Please design the rod that joins a sliding carriage to a swinging lever in a small underwater robot. Its pins are 3.9 mm in diameter and 29 mm apart.

At both ends it sits in a fork with a 3 mm gap. The floor of the carriage's fork is 5.2 mm from the pin's centre, the lever's is 3.9 mm. It swings by about 13° on the carriage and by more on the lever.

In normal running it carries a few newtons either way. The worst case is a student's finger on the arm, which puts 20 N of compression along the rod. Plain pivots wetted by glycerine are fine. It must come out without opening the forks. Twelve are needed a year.

Compression governs, and the fork gap limits the thickness. A flat ABS strip 2.4 mm thick leaves 0.3 mm a side in the 3 mm gap. At 3.8 mm wide it buckles at π² × 2000 × 4.4 / 29² = 103 N, five times the finger's 20 N. At 1.6 mm thick that would fall to 30 N, too close for a printed part.

The eyes are 7.2 mm across, so they clear the nearer fork floor by 0.3 mm as they swing. Bores of 4.1 mm turn freely on 3.9 mm pins and leave 1.5 mm of wall.

It is printed flat, with the layers running from eye to eye, and both eyes are then drilled. Small chamfers at the bores help the pins in when the rod is fitted between the cheeks.

CAD program (build123d, mm):

```python
"""Coupler."""

from build123d import *

LEAD_IN = 0.3  # chamfer at the mouths of the bores
COUPLER_L, COUPLER_W, COUPLER_EYE = 29, 3.8, 7.2
COUPLER_T = 2.4
PEG_FREE = 4.1


def mouth(d):
    """The lead-in of a hole that runs from z = 0 down."""
    return Solid.make_cone(d / 2 - LEAD_IN, d / 2 + LEAD_IN, 2 * LEAD_IN, Plane.XY.offset(-2 * LEAD_IN))


def both_faces(place, width):
    """The two ends of a bore along the place's z, each looking out."""
    return [place * Rot(turn, 0, 0) * Pos(0, 0, width / 2) for turn in (0, 180)]


with BuildPart() as coupler:
    with BuildSketch():
        Rectangle(COUPLER_L, COUPLER_W, align=(Align.MIN, Align.CENTER))
        with Locations((0, 0), (COUPLER_L, 0)):
            Circle(COUPLER_EYE / 2)
            Circle(PEG_FREE / 2, mode=Mode.SUBTRACT)
    extrude(amount=COUPLER_T / 2, both=True)
    with Locations(*both_faces(Pos(), COUPLER_T), *both_faces(Pos(COUPLER_L, 0, 0), COUPLER_T)):
        add(mouth(PEG_FREE), mode=Mode.SUBTRACT)

result = coupler.part
```
